Servo motor shaft, 10,000 a year. Datum: flange face, z rearward.
- Output: 14 k6 x 30 in front of z = 0, plain, M5 centre thread.
- Seal lip at z = 14, for 20 mm diameter.
- Bearings: 20 mm bore at z = 23 to 35; 15 mm bore at 158.5 to 169.5.
- Rotor rings, 22 mm bore, pressed on from the rear, z = 45 to 113.
- Brake hub: 17 mm bore, z = 126 to 156.5, key 5 x 5 x 20. Behind it 2 mm of shims and support ring, the rear bearing and an M15 x 1 nut, 5 mm wide, clamp it axially.
- Resolver rotor: 10 mm bore, z = 174.5 to 190.5; washer and M8 x 1 nut end at 198.9.
- A fixed cover begins at z = 201.
- Loads: 460 N radial at z = -15, 15 Nm peak, 12 Nm from the brake, up to 7,000 rpm.

Parts arrive from both ends, so the shaft has one 26 mm collar, from z = 35 to 45, and steps down from it each way. The front bearing stops on one side of it and the rotor rings on the other.

C45 is turned from bar and its seats are ground between centres, so that they run true to each other. The drive end has a centre in the mouth of its M5 thread. With a plain tail the shaft couldn't be held that way, so the end face at z = 200 has a 60 degree centre hole, 2 mm drill and 4.25 mm across the mouth, which fits in the 6.4 mm that the thread's chamfer leaves. The seal's track is induction hardened to 55 HRC against wear by the lip.

- At the 14 mm shoulder, bending is 460 x 15 / 269 = 26 MPa and shear 28 MPa, low enough to leave margin for the sharp corner.
- The rotor seat is 22.04 mm, a 0.04 mm press.
- The 17 mm hub seat ends at z = 156, 0.5 mm inside the hub, so the nut's force reaches the hub and not the shaft's step.
- The keyway is 3 mm deep, which leaves 2.6 mm of side in the round shaft. The brake's 12 Nm presses 1,412 / (15 x 2.6) = 36 MPa on it.
- Relief grooves let both nuts run up to their parts.

CAD program (build123d, mm):

```python
"""Shaft."""

import math
from functools import cache
from build123d import *

STATOR_AT = 49
LEAD = 0.5  # lead-in chamfers
SPRING_AT = 21
SPRING_H = 2
FRONT_BEARING = (20, 42, 12)  # 6004
FRONT_BEARING_AT = SPRING_AT + SPRING_H
END_D, END_L, END_CHAMFER = 14, 30, 1  # DIN 748 shaft end, k6
CENTRE_SCREW, CENTRE_THREAD, CENTRE_SINK = 5, 12.5, 7  # DIN 332 centre thread, its depth
COLLAR_D, SEAT_D, PRESS = 26, 22, 0.04
BALANCE_T = 4
HUB_AT = 126
HUB_L = 30.5
HUB_BORE = 17
KEY_AT, KEY_W, KEY_L, KEY_DEPTH = 141, 5, 20, 3  # DIN 6885 A
REAR_BEARING = (15, 35, 11)  # 6202
LOCKNUT_RELIEF_AT = 168.3
LOCKNUT_RELIEF_D = 13.5
RESOLVER_AT = 174.5
RESOLVER_BORE = 10
NUT_D = 8
RELIEF_AT = 190
RELIEF_W = 2
RELIEF_D = 6.5
TAIL_AT = 200
TAIL_CENTRE = (2, 4.25, 4)  # centre hole for grinding: drill, mouth, and depth of the drill's full diameter
PITCH = {3: 0.5, 4: 0.7, 5: 0.8}
UP = (Align.CENTER, Align.CENTER, Align.MIN)


def tan(degrees):
    return math.tan(math.radians(degrees))


def profile(points, radius=0):
    """Half a section through the z axis, from (r, z) points; a third number rounds that corner."""
    with BuildSketch() as sketch:
        Polygon(*[p[:2] for p in points], align=None)
        for r, z, *own in points:
            if own or radius:
                fillet(sketch.vertices().sort_by_distance((r, z))[0], own[0] if own else radius)
    return Plane.XZ * sketch.sketch


def drill_depth(d, thread):
    """Depth of the full diameter under a thread of that length."""
    return thread + 3 * PITCH[d]


@cache
def tapped(d, thread):
    """A blind tapped hole from z = 0 downward."""
    core, deep = (d - PITCH[d]) / 2, drill_depth(d, thread)
    with BuildPart() as hole:
        revolve(profile([(0, 0), (d / 2, 0), (d / 2, -thread), (core, -thread), (core, -deep), (0, -deep - core / tan(70))]), Axis.Z)
    return hole.part


COLLAR_AT, SEAT_FROM = FRONT_BEARING_AT + FRONT_BEARING[2], STATOR_AT - BALANCE_T
HUB_SEAT_END_AT = HUB_AT + HUB_L - 0.5  # short of the shims, so that the nut bears on the hub
SHAFT_STEPS = [(END_D, -END_L, 0), (FRONT_BEARING[0], 0, COLLAR_AT), (COLLAR_D, COLLAR_AT, SEAT_FROM), (SEAT_D + PRESS, SEAT_FROM, HUB_AT),
               (HUB_BORE, HUB_AT, HUB_SEAT_END_AT), (REAR_BEARING[0], HUB_SEAT_END_AT, LOCKNUT_RELIEF_AT), (REAR_BEARING[0], LOCKNUT_RELIEF_AT, RESOLVER_AT),
               (RESOLVER_BORE, RESOLVER_AT, RELIEF_AT), (NUT_D, RELIEF_AT, TAIL_AT)]  # diameter, from, to
SHAFT_GROOVES = [(LOCKNUT_RELIEF_D, LOCKNUT_RELIEF_AT, RELIEF_W), (RELIEF_D, RELIEF_AT, RELIEF_W)]
SHAFT_CHAMFERS = [END_CHAMFER, END_CHAMFER, 0, LEAD, 0.3, 0, 0.7, 0.3, 0.8]  # each step's lead-in, on the end away from the collar
GROUND_STEPS = [step for step in SHAFT_STEPS if step[1] not in (COLLAR_AT, LOCKNUT_RELIEF_AT, RELIEF_AT)]


def shaft_outline(stock=0):
    """(r, z) from the drive end to the tail; stock is left on the seats that are ground."""
    points = []
    for (d, z0, z1), c in zip(SHAFT_STEPS, SHAFT_CHAMFERS):
        r, more = d / 2, stock * ((d, z0, z1) in GROUND_STEPS)
        if not c:
            points += [(r + more, z0), (r + more, z1)]
        elif z0 < COLLAR_AT:
            points += [(r - c, z0), (r + more, z0 + c + more), (r + more, z1)]
        else:
            points += [(r + more, z0), (r + more, z1 - c - more), (r - c, z1)]
    return list(dict.fromkeys(points))


with BuildPart() as shaft:
    revolve(profile([(0, -END_L), *shaft_outline(), (0, TAIL_AT)]), Axis.Z)
    for d, z, width in SHAFT_GROOVES:
        revolve(profile([(d / 2, z), (COLLAR_D / 2, z), (COLLAR_D / 2, z + width), (d / 2, z + width)]), Axis.Z, mode=Mode.SUBTRACT)
    with Locations((0, 0, -END_L)):
        add(tapped(CENTRE_SCREW, CENTRE_THREAD), rotation=(180, 0, 0), mode=Mode.SUBTRACT)
        Cone(CENTRE_SINK / 2, 0, CENTRE_SINK / 2 / tan(30), align=UP, mode=Mode.SUBTRACT)
    drill, mouth, deep = TAIL_CENTRE
    revolve(profile([(0, TAIL_AT), (mouth / 2, TAIL_AT), (drill / 2, TAIL_AT - (mouth - drill) / 2 / tan(30)), (drill / 2, TAIL_AT - deep),
                     (0, TAIL_AT - deep - drill / 2 / tan(60))]), Axis.Z, mode=Mode.SUBTRACT)
    with BuildSketch(Plane((0, HUB_BORE / 2, KEY_AT), x_dir=(0, 0, 1), z_dir=(0, 1, 0))):
        SlotOverall(KEY_L, KEY_W)
    extrude(amount=-KEY_DEPTH, mode=Mode.SUBTRACT)

result = shaft.part
```
